The nozzle of a 100 kV powder spray gun is held by a sleeve that users unscrew for cleaning. The gun's barrel is printed nylon, and this part gives it a durable thread for the sleeve. The barrel has a round nose of 27 mm that ends at a 39 mm shoulder; the nose carries a high-voltage resistor inside, so metal is unwelcome. The sleeve has an M33 × 1.5 internal thread that reaches from 0.8 to 17 mm ahead of the shoulder. It is tightened by hand, in coating powder. Twenty are needed a year.

A thread printed straight onto the barrel would be rough, hold powder and wear with every cleaning. I turn it as a separate bush in PA6, which gives a smooth thread and keeps metal away from the resistor.

The bush is 14 mm long and sits against the barrel's shoulder, so the sleeve engages over about 12 mm, plenty for a hand-tightened plastic thread. Its bore is 27.3 mm. That leaves 0.15 mm all round the nose for glue and for the print's tolerance, and still 1.9 mm of wall under the thread. Both ends of the thread have a 1 mm chamfer, which helps the sleeve to start straight. A 0.5 mm chamfer in the rear of the bore clears the corner at the shoulder.

CAD program (FreeCAD, mm):

```python
"""Thread bush. z runs back from the gun's tip: the bush's front is at z = 120 and the barrel's shoulder at z = 134."""

import FreeCAD as App
import Part
from FreeCAD import Vector

BARREL_FRONT = 134
BARREL_NOSE_D = 27
SLEEVE_THREAD = 33
THREAD_BUSH = [(SLEEVE_THREAD, 120, -1), (SLEEVE_THREAD, BARREL_FRONT, -1)], [(BARREL_NOSE_D + 0.3, 120), (BARREL_NOSE_D + 0.3, BARREL_FRONT, -0.5)]


def outline(rows):
    """The closed polygon through rows (u, v, corner) as a face, with its corners chamfered."""
    corners = [Vector(row[0], 0, row[1]) for row in rows]
    points = []
    for i, row in enumerate(rows):
        here = corners[i]
        if len(row) == 3:
            for other in (corners[i - 1], corners[(i + 1) % len(rows)]):
                way = (other - here).normalize()
                points.append(here + way * -row[2])
        else:
            points.append(here)
    return Part.Face(Part.makePolygon(points + [points[0]]))


def half_section(outside, inside):
    return outline([(d / 2, *rest) for d, *rest in (*outside, *reversed(inside))])


def turned(profile):
    return half_section(*profile).revolve(Vector(0, 0, 0), Vector(0, 0, 1), 360)


result = turned(THREAD_BUSH)
Part.show(result)
```
